A gripper carriage spans two guide rails. At each end, one part must tie together the rail's block, the drive belt's clamp and the cross beam. Their tops lie at one height. Datum: the block's centre, x along the rail, y outward.

- Riser on the block: 80 x 44 mm. M5 screws pass down through it into the block, on 36 (x) by 32 mm.
- Belt clamp: 80 x 34 mm, centred at y -40. M5 screws pass down through it, on 40 (x) by 23 mm.
- Beam: 80 mm wide, from y -60 inward, with T-slots for M6 at x ±20.
- Mast, on one side of the machine only: its foot lies on top, with M5 screws at x 0, y -96 and -112.

Fixed parts pass at y 23 and 43 mm above the seats. The belt pulls 150 N. In a buffer stop, up to 1.17 kN passes between riser and beam. Indoors; 400 a year, one design for both sides.

Since the three tops are level, a flat plate lying across them joins them with no steps to machine. It is 10 mm 6061, 80 mm along the rail and 147 mm across, from y 22 to y -125. All holes are made from above in one set-up, which also holds their positions true to each other.

Eight 5.5 mm holes serve the block and the belt clamp, and four of 6.6 mm the beam. The beam's screws stand in two rows, at y -78 and -110, so that the joint resists skewing. On the plate's centre line two M5 threads take the mast, and 10 mm of plate gives them ample depth. The pattern is symmetrical about y, so the same plate, turned round, fits the other side.

The buffer stop is the hardest load. 1170 N at 78 mm from the block's inner screws bends the plate in its own plane, where it is 80 mm deep. Even with the holes taken off, that gives about 9 MPa.

The part in build123d (millimetres):

```python
"""Carriage plate. The origin lies over the rail block, y points outward. Both plates are tapped for the mast."""

from build123d import *

CLEAR = {3: 3.4, 4: 4.5, 5: 5.5, 6: 6.6, 8: 9, 10: 11}
GRID = 40
FRAME_D = 1320
FACE_Y = FRAME_D / 2
POST_Y = FACE_Y - GRID / 2
BELT_Y = 600
BLOCK_W = 44
BLOCK_HOLES = (36, 32)
CARRIAGE_L = 80
CARRIAGE_PLATE_T, CARRIAGE_PLATE_FROM, BEAM_SCREW_YS = 10, 515, (530, 562)
CLAMP_SCREWS = (40, 23)
MAST_SCREW_YS = (528, 544)
BOTH = (-1, 1)  # front and rear, or left and right


def corners(dx, dy, x=0, y=0):
    """The four points of a rectangular hole pattern about (x, y)."""
    return [(x + i * dx / 2, y + j * dy / 2) for i in BOTH for j in BOTH]


def pierce(points, d):
    """Holes along z, right through the piece being built."""
    with Locations(*points):
        Hole(d / 2)


with BuildPart() as plate:
    with BuildSketch():
        with Locations((0, BLOCK_W / 2)):
            RectangleRounded(CARRIAGE_L, POST_Y + BLOCK_W / 2 - CARRIAGE_PLATE_FROM, 4, align=(Align.CENTER, Align.MAX))
    extrude(amount=CARRIAGE_PLATE_T)
    pierce(corners(*BLOCK_HOLES) + corners(*CLAMP_SCREWS, 0, BELT_Y - POST_Y), CLEAR[5])
    pierce([(k * GRID / 2, y - POST_Y) for k in BOTH for y in BEAM_SCREW_YS], CLEAR[6])
    pierce([(0, y - POST_Y) for y in MAST_SCREW_YS], 5)

result = plate.part
```
